- Grips a compacted 630 mm² copper conductor, 29 to 31 mm across, and passes its current outward to a contact ring. Datum: the foot, which stands on a flat metal ring.
- Contact ring: 35 long, with a tapered bore of 45.5 at its heel and 42.2 at its nose. Pressed on from the tip with 35 kN, it must stop with its heel 25 above the foot on a 30 mm conductor, and stay there unaided.
- It must slide over the strands by hand before pressing.
- Room: a contact cup of 55 bore, 82 deep from the foot.
- Current: 1,250 A continuous, 50 kA for 1 s; conductor up to 90 °C.
- Quantity: 10,000 a year.

The piece has to start larger than the conductor and end smaller, so it is a slotted collet. Copper ETP conducts best and yields enough to close.

Closed on a 30 mm conductor, the outside falls from 48 to 40.4 over 80 mm, which matches the ring's bore with 0.08 of interference. That slope, 0.0475 a side, is well under a friction of about 0.15, so the ring stays. One millimetre of conductor moves the ring 10.5 mm; over the range its heel stops 14 to 36 above the foot, always fully on the cone.

It is machined with a 31.4 bore, slots 2.5 wide and an outside of 49.7 to 42.1, and closes to 29.7, where it bites a 30 mm conductor. The program draws it closed. Eight slots open to foot and tip in turn, so both ends close; one runs right through. They end in the saw's arc, with 5 mm left at the outside. Eleven grooves, 0.5 deep, leave teeth that break through the strands' oxide.

Taper and bore are turned in one chucking to stay coaxial. Silver plating follows the sawing.

CAD program (FreeCAD, mm):

```python
"""Clamping cone, as the contact ring has closed it on a 30 mm conductor.

For the cone as machined, set bore to 31.4 and slot_w to 2.5; the outside then grows with the bore.
"""

import FreeCAD as App
import Part
from FreeCAD import Vector

CONDUCTOR_D = 30
COLLET_H, COLLET_D, COLLET_TIP_D = 80, 48, 40.4
COLLET_BORE = CONDUCTOR_D - 0.3  # the teeth bite the strands
COLLET_ENTRY = 1.5
SLOTS, SLOT_W, SLOT_BRIDGE = 8, 2, 5
SPLIT_ANGLE = -45  # this slot runs right through
SAW_D = 63
SAW_OFFSET = 35
TEETH, TOOTH_PITCH, TOOTH_GAP, TOOTH_DEPTH = 11, 6, 2, 0.5  # grooves in the bore
EDGE = 0.3  # edge break on turned pieces


def taper_d(z):
    """The clamping cone's diameter at z above its thick end."""
    return COLLET_D + (COLLET_TIP_D - COLLET_D) * z / COLLET_H


def tooth_gaps():
    """Heights of the grooves between the teeth of the clamping cone."""
    return [COLLET_H / 2 + (i - (TEETH - 1) / 2) * TOOTH_PITCH for i in range(TEETH)]


def slots():
    """Angle of each slot, and heights of the centres of its end arcs. They open to tip and foot in turn."""
    def run_out(z):
        return ((SAW_D / 2) ** 2 - (SAW_OFFSET - taper_d(z) / 2) ** 2) ** 0.5

    low, high = SLOT_BRIDGE, COLLET_H - SLOT_BRIDGE
    spans = [(low + run_out(low), COLLET_H), (0, high - run_out(high))]
    return [(SPLIT_ANGLE + i * 360 / SLOTS, *(spans[i % 2] if i else (0, COLLET_H))) for i in range(SLOTS)]


def slot_cutter(angle, low, high, x, width):
    """The saw's sweep between two heights, its centre at x from the axis."""
    r, y = SAW_D / 2, -width / 2
    a, b = Vector(x - r, y, low), Vector(x + r, y, low)
    c, d = Vector(x + r, y, high), Vector(x - r, y, high)
    wire = Part.Wire([
        Part.Arc(a, Vector(x, y, low - r), b).toShape(),
        Part.LineSegment(b, c).toShape(),
        Part.Arc(c, Vector(x, y, high + r), d).toShape(),
        Part.LineSegment(d, a).toShape(),
    ])
    cutter = Part.Face(wire).extrude(Vector(0, width, 0))
    return cutter.rotated(Vector(0, 0, 0), Vector(0, 0, 1), angle)


bore = COLLET_BORE
slot_w = SLOT_W

spread = (bore - COLLET_BORE) / 2
cone = Part.makeCone(COLLET_D / 2 + spread, COLLET_TIP_D / 2 + spread, COLLET_H)
cone = cone.cut(Part.makeCylinder(bore / 2, COLLET_H))
cone = cone.makeChamfer(EDGE, [e for e in cone.Edges if isinstance(e.Curve, Part.Circle)])
cone = cone.cut(Part.makeCone(bore / 2 + COLLET_ENTRY, bore / 2, COLLET_ENTRY))
cone = cone.cut([
    Part.makeCylinder(bore / 2 + TOOTH_DEPTH, TOOTH_GAP, Vector(0, 0, z - TOOTH_GAP / 2))
    for z in tooth_gaps()
])

# turn the seams of the round faces into the through slot, which removes them
cone = cone.rotated(Vector(0, 0, 0), Vector(0, 0, 1), SPLIT_ANGLE)
cone = cone.cut([
    slot_cutter(angle, low, high, SAW_OFFSET + spread, slot_w)
    for angle, low, high in slots()
])

result = cone
Part.show(result)
```
